Three thin back sheets close the rear of a cabinet, and each needs something solid behind its upper edge, under the 25 mm MDF top. Taking the middle of a sheet's upper edge as datum, its 3.5 x 18 screws come 130 mm to each side and 9 mm below the top, through 4 mm of sheet; on two of the sheets, one of these screws also holds a strap against tipping, which may pull outwards with 60 N. The tightest of the three places has room for a piece about 395 mm long and 35 mm deep, centred on the sheet, and 9,000 pieces are needed a year.

One piece that fits all three places saves set-ups, so I size it for the tightest: 380 mm long, 30 mm deep and 18 mm high. It is planed pine, sawn to length. The grain runs along it, so the sheet's screws enter side grain, with 14 mm of thread in the wood, less the strap's thickness where there is one.

Two 4 x 35 screws, countersunk from below, fix it to the top and go 17 mm in, which leaves 8 mm of MDF above their points. They stand 160 mm to each side of the middle. At 130 mm they would cross the sheet's screws, whose pilot holes reach 15 mm in from the rear, right to the line of the vertical screws.

The part in CadQuery (millimetres):

```python
"""Back rail.

x runs along the sheet, y out towards it, z up. The origin is the middle of the rail's lower rear edge, 18 mm below the underside of the top.
"""

import cadquery as cq

BOARD = 18  # square edges are sanded off by 0.4 before painting, and drawn sharp
THIN = 4  # the backs
MID = BOARD / 2
TOP_RAIL_W = 30
BACK_RAIL_L = 380
SCREW_CLEAR = 4.5
SCREW_HEAD = 8
PAN_SCREW = 18
BACK_RAIL_SCREW_X = (-160, 160)
BACK_SCREW_X = (-130, 130)


def pilot(face, points, screw_d, reach):
    return face.pushPoints(points).hole(round(0.7 * screw_d, 1), round(reach + 1))


# under the top; takes the upper edge of a back
rail = (
    cq.Workplane("XY", origin=(0, -TOP_RAIL_W, 0))
    .box(BACK_RAIL_L, TOP_RAIL_W, BOARD, centered=(True, False, False))
    .faces("<Z")
    .workplane(origin=(0, -TOP_RAIL_W / 2, 0))
    .pushPoints([(x, 0) for x in BACK_RAIL_SCREW_X])
    .cskHole(SCREW_CLEAR, SCREW_HEAD, 90)
)
rail = pilot(
    rail.faces(">Y").workplane(origin=(0, 0, MID)),
    [(x, 0) for x in BACK_SCREW_X],
    3.5,
    PAN_SCREW - THIN,
)

result = rail
```
